- Seals the cast connector pedestal on top of a servo motor against its flat, machined housing, to IP65.
- Pedestal: a recess 47.6 by 88.1 mm, corners R4.7, 1.5 mm deep. Its rim seats on the housing, metal to metal.
- Room for leads opens through the recess. Measured from the recess's front edge, it is 33 mm wide from 3.3 mm on and 41 mm wide from 14.8 to 84.8 mm, all on the centre line. It must stay clear.
- Oil splash outside; about 100 °C.
- The pedestal is taken off for service, and four M3 screws hold it down.
- 8,000 a year.

With metal seating on metal, the gap is always 1.5 mm, and the gasket's thickness alone sets the squeeze. A 2 mm sheet is squeezed by a quarter, enough to take up machining marks without asking much of four M3 screws.

Nitrile stands the oil; 100 °C is near its limit, so a fresh gasket at each service is sensible. A flat outline cut with a steel-rule die needs no mould.

Rubber doesn't shrink in volume, so it must have somewhere to go. The outside is 47.2 by 87.7 mm, 0.2 mm smaller than the recess all round, and the inner edge is free to bulge toward the leads. The opening follows the lead room. That leaves a band 3.1 mm wide at its narrowest, and 7.1 mm beside the narrow front part.

CAD program (FreeCAD, mm):

```python
"""Pedestal gasket, lying flat.

y points to the front, and the recess's front edge lies at y = -50.2.
POWER_Z, FOOT_Z, DUCT_FRONT and DUCT_REAR are distances behind the origin.
"""

import FreeCAD as App
import Part
from FreeCAD import Vector

GASKET_T = 2
PEDESTAL_W = 39
POWER_Z = 70
DUCT_W = 47
DUCT_FRONT = 62
DUCT_REAR = 138
PEDESTAL_WALL = 3
FOOT_Z = 94.25
FOOT_GASKET = (47.2, 87.7)
GASKET_R = 4.5


def block(width, depth, y):
    """Block as thick as the gasket, centred on (0, y)."""
    return Part.makeBox(width, depth, GASKET_T, Vector(-width / 2, y - depth / 2, 0))


def round_corners(shape, radius):
    """Round all the upright edges."""
    upright = [e for e in shape.Edges if e.BoundBox.ZLength > GASKET_T / 2]
    return shape.makeFillet(radius, upright)


def pedestal_room():
    """Room for the leads."""
    wall = PEDESTAL_WALL
    room = block(PEDESTAL_W - 2 * wall, PEDESTAL_W - 2 * wall, -POWER_Z)
    duct = block(DUCT_W - 2 * wall, DUCT_REAR - DUCT_FRONT - 2 * wall,
                 -(DUCT_FRONT + DUCT_REAR) / 2)
    return round_corners(room.fuse(duct).removeSplitter(), 1.5)


gasket = round_corners(block(*FOOT_GASKET, -FOOT_Z), GASKET_R)
gasket = gasket.cut(pedestal_room())

result = gasket
Part.show(result)
```
